Behind a drone's wing, a thin tail boom carries the motor that pushes it forward. This part joins the two.

Datum: the motor's mounting face, on its axis; distances forward, in mm.
- Motor: base 60 across, four M4 threads 8.5 deep on a 40 circle, at 45° to the vertical.
- Boom: aluminium tube 25 x 1, coaxial. It ends 5 forward of the face and has a 4.1 hole in its top, 22 forward of the face.
- Three motor leads, 8.2 across as a bundle, pass 26 below the axis.
- Peak torque 3 N m; thrust about 60 N, forward.
- The motor must unscrew with the boom in place.
- Rain, sun, -25 to 55 °C. 60 a year.

Everything here is round and coaxial, so it is turned from 6061 bar: a flange for the motor, and a socket for the boom.

The socket is 33 mm deep and 25.1 mm wide. The boom's end stands against a shoulder, so thrust presses metal on metal. The torque goes through the bond: 3 N m over 2600 mm² at a radius of 12.5 mm is 0.1 MPa. A 4 mm dowel through the neck sets the angle and holds if the bond should fail.

The flange is 86 mm across and 3 mm thick, with a 66 mm step that makes it 5 mm under the screw heads and round the leads' hole. The neck is 31 mm, which keeps it 0.7 mm clear of those heads, so the screws can be driven from the front. An 11 mm hole lets the leads through. Sharp edges would chafe them, so it is rounded to 0.5 mm at both ends. A 52 mm step would do for the screw heads, but its edge would run through the hole and break the rounding; the wider step adds 7 g. Paint covers all but the socket, the dowel's hole and the motor's face.

CAD program (CadQuery, mm):

```python
"""Pusher mount. The firewall: z = 0 is the motor's face, and the socket takes the tail boom. Forward is -z, and down is +y."""

from math import cos, radians, sin
import cadquery as cq

CLEAR = {3: 3.4, 4: 4.5, 6: 6.6, 8: 8.4}
DOWEL_D = 4
MOTOR_PCD = 40
LEADS_R = 26
LEADS_HOLE = 11
LEADS_EDGE = 0.5  # rounds both ends of the leads' hole, against chafing
TAIL_D = 25
PUSHER_S = 506
MOUNT_D = 86
MOUNT_STEP_D = 66  # takes in the whole of the leads' hole
MOUNT_STEP = 2
MOUNT_NECK_D = 31
MOUNT_L = 38
TAIL_PIN_S = 484


def ring(diameter, count=4, start=45):
    return [(diameter / 2 * cos(radians(start + 360 * k / count)), diameter / 2 * sin(radians(start + 360 * k / count))) for k in range(count)]


TAIL_TO = PUSHER_S - 5
MOUNT_BORE, MOUNT_HOLE, MOUNT_RIM = TAIL_D + 0.1, 20, 3
MOUNT_T = MOUNT_RIM + MOUNT_STEP

bore, neck = MOUNT_BORE / 2, MOUNT_NECK_D / 2
mount = (
    cq.Workplane("XZ")
    .moveTo(MOUNT_HOLE / 2, 0)
    .lineTo(MOUNT_HOLE / 2, TAIL_TO - PUSHER_S)
    .lineTo(bore, TAIL_TO - PUSHER_S)
    .lineTo(bore, 0.5 - MOUNT_L)
    .lineTo(bore + 0.5, -MOUNT_L)
    .lineTo(neck - 1, -MOUNT_L)
    .lineTo(neck, 1 - MOUNT_L)
    .lineTo(neck, -MOUNT_T - 0.5)
    .tangentArcPoint((0.5, 0.5))
    .lineTo(MOUNT_STEP_D / 2, -MOUNT_T)
    .lineTo(MOUNT_STEP_D / 2, -MOUNT_RIM - 0.5)
    .tangentArcPoint((0.5, 0.5))
    .lineTo(MOUNT_D / 2 - 1, -MOUNT_RIM)
    .lineTo(MOUNT_D / 2, 1 - MOUNT_RIM)
    .lineTo(MOUNT_D / 2, 0)
    .close()
    .revolve(360, (0, 0, 0), (0, 1, 0))
)

# motor screws
mount = mount.cut(cq.Workplane("XY").pushPoints(ring(MOTOR_PCD)).circle(CLEAR[4] / 2).extrude(-(MOUNT_T + 1.6)))

# motor leads
mount = mount.cut(cq.Workplane("XY").center(0, LEADS_R).circle(LEADS_HOLE / 2).extrude(-(MOUNT_T + 4)))

# tail pin, reamed with room for retaining compound
mount = mount.cut(
    cq.Workplane("XZ", origin=(0, -neck, TAIL_PIN_S - PUSHER_S)).circle((DOWEL_D + 0.05) / 2).extrude(-7)
)

mount = (
    mount.edges("%CIRCLE")
    .filter(lambda e: abs(e.radius() - LEADS_HOLE / 2) < 0.01)
    .fillet(LEADS_EDGE)
)

result = mount
```
